When nobody is servicing the motor, its USB-C socket has to be closed against dust by something that fingers can pull out and push back many times. The socket's opening is 8.34 x 2.56 mm and 6.2 deep, with a fixed tongue 6.6 x 0.7 mm in its middle, and its mouth lies level with the floor of a pocket in the cover; from the socket's centre that floor runs 5.2 mm forward and 3.4 mm rearward, and narrows from 14 to 13.1 mm in width. The plug may stand up to 5 mm above the floor, works between -40 and 70 °C, and is needed 12,000 times a year.

The socket itself can hold the plug. A nose of 8.55 x 2.75 mm is about 0.2 mm larger than the opening and wedges in softly. It is hollow, 7.2 x 1 mm inside, so it clears the contact tongue, and at 4.5 mm long it stops short of the socket's end.

Silicone bears repeated squeezing and stays soft at -40 °C. The plug is pressed in a mould that parts under the head.

The head is 13 mm wide and 6.8 long, and covers the mouth on all sides. Its top rises in a curve from 1.4 mm at the front to 3.4 at the rear, which gives a finger a tall edge to pull on. The head's sides taper by 4° toward the top, so it leaves the mould easily. Its foot is 13 mm wide, just under the 13.1 mm of the pocket's narrow end, and its corners are rounded by 1.2 mm, so it drops into the narrowing pocket.

The part in build123d (millimetres):

```python
"""Port plug. z = 0 lies in the cover's pocket; the nose points down into the USB socket, y toward the rear."""

from build123d import *

PLUG_W, PLUG_L, PLUG_H = 13, 6.8, 3.4


def rounded(corners):
    """A face through corners (x, y, radius)."""
    with BuildSketch() as face:
        Polygon([c[:2] for c in corners], align=None)
        for x, y, radius in corners:
            if radius:
                fillet(face.vertices().sort_by_distance((x, y, 0))[0], radius)
    return face.sketch


def slab(x0, x1, y0, y1, r):
    return rounded([(x0, y0, r), (x1, y0, r), (x1, y1, r), (x0, y1, r)])


def drafted(sketch, z0, z1, angle):
    """The sketch at z0, drawn to z1 and narrowing by the angle."""
    way = (0, 0, 1 if z1 > z0 else -1)
    with BuildPart() as prism:
        extrude(sketch.moved(Location((0, 0, z0))), amount=abs(z1 - z0), dir=way)
        draft(prism.faces().sort_by(Axis.Z)[1:-1], Plane((0, 0, z0), z_dir=way), angle)
    return prism.part


front, back = 2.9 - PLUG_L, 2.9
with BuildPart() as plug:
    with BuildSketch(Plane.YZ):
        with BuildLine():
            Polyline((front, 1.4), (front, 0), (back, 0), (back - 0.1, PLUG_H), (0.8, PLUG_H))
            ThreePointArc((0.8, PLUG_H), (-1.8, 2.9), (front, 1.4))
        make_face()
    extrude(amount=PLUG_W / 2, both=True)
    add(drafted(slab(-PLUG_W / 2, PLUG_W / 2, front, back, 1.2), 0, PLUG_H, 4), mode=Mode.INTERSECT)
    with BuildSketch():
        SlotOverall(8.55, 2.75)
        SlotOverall(7.2, 1, mode=Mode.SUBTRACT)
    extrude(amount=-4.5)

result = plug.part
```
